- Transmits the pull of a hand test lever down through a valve's spring to the tip that lifts the disc.
- Datum: top face of the tip, which has an M5 hole threaded 9 mm deep.
- On the way up it passes spring washers with 6.6 mm bores and a hollow screw with a 6.4 mm bore, and must slide freely.
- Lifting washer: underside at 97.2 mm, 2 mm thick, clamped between an M5 nut 2.5 mm high below and one 4.7 mm high above. Its height is adjusted at assembly.
- Nothing may stand higher than 107 mm when the valve is shut.
- Worst load: 1,000 N of tension, if the disc is stuck.
- Damp steam, up to about 180 °C. Required: 8,000 a year.

Only tension matters here, because the spring pushes on the tip and not on this rod. A length of 6 mm bright 303 stainless bar does the job, threaded at both ends and otherwise left as drawn. It resists wet steam and has 0.4 mm of play in the hollow screw.

The lower M5 end is 7 mm long and screws in until the 6 mm shoulder seats on the tip. A relief 1.5 mm long and 4 mm in diameter lets it seat. That is the weakest section: 1,000 N / 12.6 mm² = 79 MPa.

The upper M5 thread is 15 mm long and ends at 105 mm, under the limit of 107. The nuts and washer occupy 94.7 to 103.9 mm. The thread begins at 90 mm, which leaves 4.7 mm below the nuts for adjusting the washer's height.

The part in CadQuery (millimetres):

```python
"""Spindle."""

import cadquery as cq

STEM_THREAD = (5, 0.8)
STEM_D, STEM_FOOT, STEM_H, STEM_HEAD = 6, 7, 105, 17
STEM_RELIEF = (STEM_THREAD[0] - 1, -1.5, 0)


def stem_end(z, length):
    """A threaded end of the spindle, from its face at z to its shoulder."""
    r, way = STEM_THREAD[0] / 2, length / abs(length)
    return [(r - 0.5, z), (r, z + 0.5 * way), (r, z + length), (STEM_D / 2, z + length)]


contour = stem_end(-STEM_FOOT, STEM_FOOT) + stem_end(STEM_H, -STEM_HEAD)[::-1]
spindle = (
    cq.Workplane("XZ")
    .polyline([(0, -STEM_FOOT), *contour, (0, STEM_H)])
    .close()
    .revolve(360, (0, 0, 0), (0, 1, 0))
)

relief_d, z0, z1 = STEM_RELIEF
groove = (
    cq.Workplane("XY", origin=(0, 0, z0))
    .circle(STEM_D / 2)
    .circle(relief_d / 2)
    .extrude(z1 - z0)
)

result = spindle.cut(groove)
```
